A drone's arm folds sideways at a pinned joint. In flight something has to hold that joint shut, and the pilot must free it by hand, with wet gloves on. That is your part; we need 2,000 a year.

Measure from the joint's butt faces. On the body side, the fitting is 40 mm in diameter for 17 mm, then has an M42 x 1.5 outside thread for 12 mm. On the outer side there is a 40 mm collar, 18 mm long, and beyond it the 35 mm arm tube. The motor mount begins 230 mm beyond the collar, so there is room to park the part on the tube while the arm is folded.

The rotor lifts with up to 156 N, 338 mm from the joint. Grit and spray mist must stay out of the thread, and vibration must not loosen it.

The lift bends the joint by 156 N × 338 mm = 53 N m. A threaded sleeve bridges it all round: it screws onto the M42 thread, and a lip at its far end pulls the collar against the other half.

It is 54.5 mm long and 47 mm across. The thinnest wall under load, 2.1 mm, lies at the thread's run-out. If the sleeve took all the bending alone, that wall would see 17 MPa, far below the yield of 6061-T6. The part is turned from tube, and hard anodised because it slides and is screwed daily.

The 40.1 mm bore fits closely over both fittings. The lip is bored 35.3 mm, so that the sleeve slides back along the arm. A groove in it takes a 35 x 1.5 mm O-ring, squeezed by a tenth: enough to keep grit out at this end and add friction, and still easy to slide.

The O-ring seals only the lip. If the threaded mouth ended flush with the fitting's thread, grit and mist could creep in from the body side. So a plain rim, bored 42.2 mm, reaches 1 mm past the thread to close on rubber. The designer of the body side is asked for a soft EPDM ring, 47 mm across and 5 mm thick, bonded to the 35 mm tube behind the thread, against the fitting's end. The tightened sleeve presses 1 mm into the ring; without it the mouth stays open.

Sixteen flutes, 1.2 mm deep and 28 mm long, give wet gloves a hold.

The part in CadQuery (millimetres):

```python
"""Lock sleeve. Along Z from the start of its thread, just inside the mouth; the joint's butt faces lie at z = 29. Its lip pulls the collar of the outer half (the tongue) against the body's half (the fork)."""

import cadquery as cq

ARM_D = 35
NECK_D = 40
LOCK_THREAD = 42
LOCK_L = 12
FORK_L = 29
TONGUE_L = 18
SLEEVE_D, SLEEVE_LIP = 47, 6.5
SLEEVE_MOUTH = 1  # a plain rim before the thread, pressed into the rubber ring behind the fork
RING_GROOVE_D = 37.7
RING_GROOVE = (3, 5)
FLUTES, FLUTE_D, FLUTE_DEPTH, FLUTE_L = 16, 8, 1.2, 28


def turned(profile):
    """Revolves (radius, z) points about Z."""
    return cq.Workplane("XZ").polyline(profile).close().revolve(360, (0, 0, 0), (0, 1, 0))


seat, out, bore, thread = FORK_L + TONGUE_L, SLEEVE_D / 2, NECK_D / 2 + 0.05, LOCK_THREAD / 2
end, lip, groove = seat + SLEEVE_LIP, ARM_D / 2 + 0.15, RING_GROOVE_D / 2
near, far = (seat + z for z in RING_GROOVE)

sleeve = turned([
    (thread + 0.1, -SLEEVE_MOUTH), (out - 0.8, -SLEEVE_MOUTH), (out - 0.3, 0.5 - SLEEVE_MOUTH),
    (out - 0.3, end - FLUTE_L - 4), (out, end - FLUTE_L - 2), (out, end - 2), (out - 2, end),
    (lip, end), (lip, far), (groove, far), (groove, near), (lip, near), (lip, seat),
    (bore, seat), (bore, LOCK_L + 4), (thread + 0.1, LOCK_L + 4), (thread + 0.1, LOCK_L + 1),
    (thread, LOCK_L + 1), (thread, 0), (thread + 0.1, 0),
])

flutes = (
    cq.Workplane("XY", origin=(0, 0, end - FLUTE_L))
    .polarArray(SLEEVE_D / 2 + FLUTE_D / 2 - FLUTE_DEPTH, 0, 360, FLUTES)
    .circle(FLUTE_D / 2)
    .extrude(FLUTE_L)
)

result = sleeve.cut(flutes)
```
